A small motor and its cable loops sit open on the side of a robot's elbow, and this part shuts them in. It lands on a flat face, bedded in liquid gasket. From the centre of the face, x forward and z up, there are M4 threads at 80.5 mm radius, at ±26° and ±72° from forward, one more at (-59, 60), and two M5 threads where the cables enter. That entrance points back and down, at 228°; the M5 threads lie 92 mm out along it, 29 mm to each side. The motor's plate stands 32 mm above the face. A rubber seal round the cables, 6 mm thick, 48 mm wide at its foot and reaching 47 mm above the face, stands 89 mm out and must be squeezed by 1 mm. Expect spatter, dust and knocks from fixtures. 2,000 a year.

A rounded shell sheds spatter and slides past fixtures, and a casting gives that shape with its screw bosses in one piece. I use A356 in a steel die, which 2,000 a year repays, with 4 mm walls. The tail's sides are 15 mm thick, to carry their screws, and freeze last, so the metal is fed in there. Only the screw holes are machined.

The dome is 58 mm high, so it clears the motor's plate and leaves room for the cable loops. It narrows steadily toward the top, which also lets it leave the die.

A straight tail, 76 mm wide and 50 mm high, runs out over the cables. Its mouth is 46 mm wide at the foot and 46 mm high, 1 mm smaller than the seal at each side and on top, so fitting the cover squeezes the seal. The mouth's sides lean 4°, so the die's halves shut there without rubbing.

Five M4 screws sit in pockets that open to the outside, where a key reaches them. The two M5 screws run the tail's full height and press it down beside the seal.

CAD program (FreeCAD, mm):

```python
"""Domed cover. The centre of the face that it lands on is at (182, -100, 190), and the cover rises toward -y."""

import math
import FreeCAD as App
import Part
from FreeCAD import Vector

X, Z = Vector(1, 0, 0), Vector(0, 0, 1)
CLEARANCE = {4: 4.5, 5: 5.5}


def polar(radius, angle):
    return Vector(radius * math.cos(math.radians(angle)), radius * math.sin(math.radians(angle)), 0)


def drawn_in(height, draft):
    return height * math.tan(math.radians(draft))


def belt(circles, inset=0, height=0):
    """A wire drawn anticlockwise like a belt round circles (x, y, radius)."""
    circles = [(Vector(x, y, height), r - inset) for x, y, r in circles]
    normals = []
    for (p, r), (q, s) in zip(circles, circles[1:] + circles[:1]):
        way = q - p
        normals.append(math.degrees(math.atan2(way.y, way.x) - math.acos((r - s) / way.Length)))
    arcs = []
    for (centre, r), start, end in zip(circles, normals[-1:] + normals[:-1], normals):
        sweep = (end - start) % 360
        arcs.append([centre + polar(r, start + sweep * f) for f in (0, 0.5, 1)])
    edges = []
    for arc, following in zip(arcs, arcs[1:] + arcs[:1]):
        edges.append(Part.Arc(*arc).toShape())
        if (following[0] - arc[-1]).Length > 1e-6:
            edges.append(Part.LineSegment(arc[-1], following[0]).toShape())
    return Part.Wire(edges)


def scallop(width, height, draft):
    """A cast pocket for a screw head, open toward +x."""
    wires = []
    for r, z in ((width / 2, 0), (width / 2 + drawn_in(height, draft), height)):
        arc = Part.Arc(Vector(0, r, z), Vector(-r, 0, z), Vector(0, -r, z)).toShape()
        end = 1.5 * width
        lines = Part.makePolygon([Vector(0, -r, z), Vector(end, -r, z), Vector(end, r, z), Vector(0, r, z)])
        wires.append(Part.Wire([arc] + lines.Edges))
    return Part.makeLoft(wires, True, True)


# The cover is drawn with its landing face on XY and its height along z, then stood in its place.
DOME_CENTRE, DOME_Y, DOME_HEIGHT, DOME_WALL, TAIL_ANGLE = Vector(182, 190, 0), -100, 58, 4, 228
DOME = [(182, 190, 86), (152, 222, 46), (142, 186, 44), (160, 156, 46)]
TAIL = App.Placement(DOME_CENTRE, App.Rotation(Z, TAIL_ANGLE))  # x runs out through the harness's mouth
TAIL_END, TAIL_WIDTH, TAIL_HEIGHT = 104, 76, 50
DOME_BOLTS = [DOME_CENTRE + polar(80.5, a) for a in (-72, -26, 26, 72)] + [Vector(123, 250, 0)]
DOME_GRIP = 6
TAIL_BOLTS = [TAIL.multVec(Vector(92, y, 0)) for y in (-29, 29)]
MOUTH_LEAN = 4  # of the mouth's sides, where the halves of the die shut on each other
MOUTH_WIDTH = 46


def dome_loft(wall=0):
    """The dome's outside, or with wall the room under it."""
    slope = [(0, 0), (15, 2), (30, 8), (44, 19), (DOME_HEIGHT - wall, 37 - 1.6 * wall)]  # height, inset
    wires = [belt(DOME, inset + wall * (1 + height / 90), height) for height, inset in slope]
    return Part.makeLoft(wires, True, False, False, 8)


# At each dome bolt, x runs out to the nearest edge
rim = belt(DOME)
seats = []
for p in DOME_BOLTS:
    nearest = rim.distToShape(Part.Vertex(p))[1][0][0]
    seats.append(App.Placement(p, App.Rotation(X, nearest - p)))

# Tail, drafted, with its far edge rounded
r = 9
x1, x2, y = TAIL_END - 76 + r, TAIL_END - r, TAIL_WIDTH / 2 - r
corners = [(x1, -y, r), (x2, -y, r), (x2, y, r), (x1, y, r)]
tail = Part.makeLoft([belt(corners), belt(corners, drawn_in(TAIL_HEIGHT, 2), TAIL_HEIGHT)], True, True)
tail = tail.makeFillet(3, [e for e in tail.Edges if e.CenterOfMass.z > TAIL_HEIGHT - 0.01])

# The domed cover's outside
outside = dome_loft().fuse(tail.transformed(TAIL.toMatrix()))
pocket = scallop(9, 40, 2)
pocket.translate(Z * DOME_GRIP)
outside = outside.cut([pocket.transformed(seat.toMatrix()) for seat in seats])

# The harness's mouth
height = TAIL_HEIGHT - DOME_WALL
low, high = MOUTH_WIDTH / 2, MOUTH_WIDTH / 2 - drawn_in(height, MOUTH_LEAN)
start = TAIL_END - 70
profile = Part.makePolygon([
    Vector(start, -low, 0), Vector(start, low, 0),
    Vector(start, high, height), Vector(start, -high, height),
    Vector(start, -low, 0),
])
mouth = Part.Face(profile).extrude(X * 90)
mouth = mouth.makeFillet(6, [e for e in mouth.Edges if e.CenterOfMass.z > height - 0.01 and e.Length > 89])

# The room under the cover, with the bosses left standing
room = dome_loft(DOME_WALL).fuse(mouth.transformed(TAIL.toMatrix()))
boss = Part.makeCone(8, 8 + drawn_in(50, 2), 50)
room = room.cut([boss.transformed(seat.toMatrix()) for seat in seats])

# Screw holes
holes = [Part.makeCylinder(CLEARANCE[4] / 2, DOME_GRIP, p) for p in DOME_BOLTS]
holes += [Part.makeCylinder(CLEARANCE[5] / 2, TAIL_HEIGHT, p) for p in TAIL_BOLTS]

cover = outside.cut(room).cut(holes).removeSplitter()

place = App.Placement(Vector(0, DOME_Y, 0), App.Rotation(X, 90))
result = cover.transformed(place.toMatrix())
Part.show(result)
```
